An outdoor electrical cabinet on a farm robot needs its bottom. The shell that stands on it measures 283 mm from rear wall to front and 800 mm across. At the front, the shell's side walls turn inward by 25 mm, and a door closes on a hollow seal that runs 12 to 22 mm inside the cabinet's outline, so the seal needs a face along the bottom too. All 22 cables leave downward in one row, 22 mm apart and up to 13 mm thick. They pass through a grommet strip 520 x 60 mm, which lies inside, centred 193 mm from the rear wall, with M4 threads at the corners of a 506 x 46 mm rectangle. Spray comes from below. Ten a year.

The shell is welded sheet, so its floor is the same: DC01, 1.5 mm thick, laser-cut, folded once, and coated after welding so that the seams are covered.

The plate takes the shell's full 283 x 800 mm outline. Its front edge folds up 25 mm, which puts a flat face behind the whole width of the seal. This lip is 749 mm long and stops 0.5 mm short of the shell's turned-in edges at each end, close enough to weld. Reliefs 2 mm wide beside it let the fold end cleanly. They run 4.5 mm in from the front, 3 mm further than the lip is thick, so each, left open, would be a 2 x 3 mm hole into the cabinet for the spray. Both are filled with weld when the lip's ends are joined to the shell, before coating. In front these welds are ground flush, since the seal crosses the joint at each end of the lip.

One slot serves all the cables. The row spans 21 x 22 = 462 mm between centres, so 480 x 34 mm clears the thickest at the end. The strip overlaps the slot by 13 mm along its sides and 20 mm at its ends. Laid dry, with its screws up to 506 mm apart, it would let spray creep in, so it is bedded on a bead of sealant all round the slot. Four 4.5 mm holes let it be screwed from below. They lie outside the bead, so the screws get sealant under their heads too. Neither the sealant nor the weld is drawn.

The part in OpenSCAD (millimetres):

```openscad
// Cabinet floor.
//
// x is measured along the robot: the cabinet's rear wall is at x = 627 and its front at x = 910. y = 0 is the cabinet's middle, z = 0 the floor's underside.

$fn = 96;

SIDES = [-1, 1];
CLEAR_4 = 4.5;
SHEET = 2;
REAR = 627;
HALF = 398;
CABINET_T = 1.5;
CABINET_FACE = 910;
CABINET_LIP = 25;
CABINET_HALF = HALF + SHEET;
ENTRY_X = 820;
ENTRY = [60, 520];
eps = 0.01;


// A rectangle between the given faces, with corners of radius r.
module rounded(xs, ys, r) {
    translate([xs[0] + r, ys[0] + r])
        offset(r = r)
            square([xs[1] - xs[0] - 2 * r, ys[1] - ys[0] - 2 * r]);
}

function arc(centre, r, from, to, steps = 24) =
    [for (i = [0:steps])
        let (a = from + (to - from) * i / steps)
        centre + r * [cos(a), sin(a)]];

// Sheet with a right-angled bend of inside radius t, up to the lip's edge.
module folded(t, width) {
    bend = [CABINET_FACE - 2 * t, 2 * t];
    rotate([90, 0, 0])
        linear_extrude(width)
            polygon(concat(
                [[CABINET_FACE - 20, 0]],
                arc(bend, 2 * t, -90, 0),
                [[CABINET_FACE, CABINET_LIP], [CABINET_FACE - t, CABINET_LIP]],
                arc(bend, t, 0, -90),
                [[CABINET_FACE - 20, t]]
            ));
}

// A plate with the door's sealing lip folded up between two reliefs, which are filled with weld when it is joined to the shell.
module cabinet_end() {
    t = CABINET_T;
    lip = CABINET_HALF - CABINET_LIP - 0.5;
    difference() {
        linear_extrude(t)
            rounded([REAR, CABINET_FACE], [-CABINET_HALF, CABINET_HALF], 2 * t);
        translate([CABINET_FACE - 3 * t, -(lip + 2), -eps])
            cube([3 * t + eps, 2 * (lip + 2), t + 2 * eps]);
    }
    translate([0, lip, 0])
        folded(t, 2 * lip);
}

module entry_screws() {
    for (x = SIDES, y = SIDES)
        translate([ENTRY_X + x * (ENTRY[0] / 2 - 7), y * (ENTRY[1] / 2 - 7), 0])
            children();
}


difference() {
    cabinet_end();

    // the grommet strip and its screws are set in sealant
    translate([0, 0, -eps])
        linear_extrude(CABINET_T + 2 * eps)
            rounded(
                [ENTRY_X - (ENTRY[0] - 26) / 2, ENTRY_X + (ENTRY[0] - 26) / 2],
                [-(ENTRY[1] - 40) / 2, (ENTRY[1] - 40) / 2],
                8
            );
    entry_screws()
        translate([0, 0, -eps])
            cylinder(d = CLEAR_4, h = CABINET_T + 2 * eps);
}
```
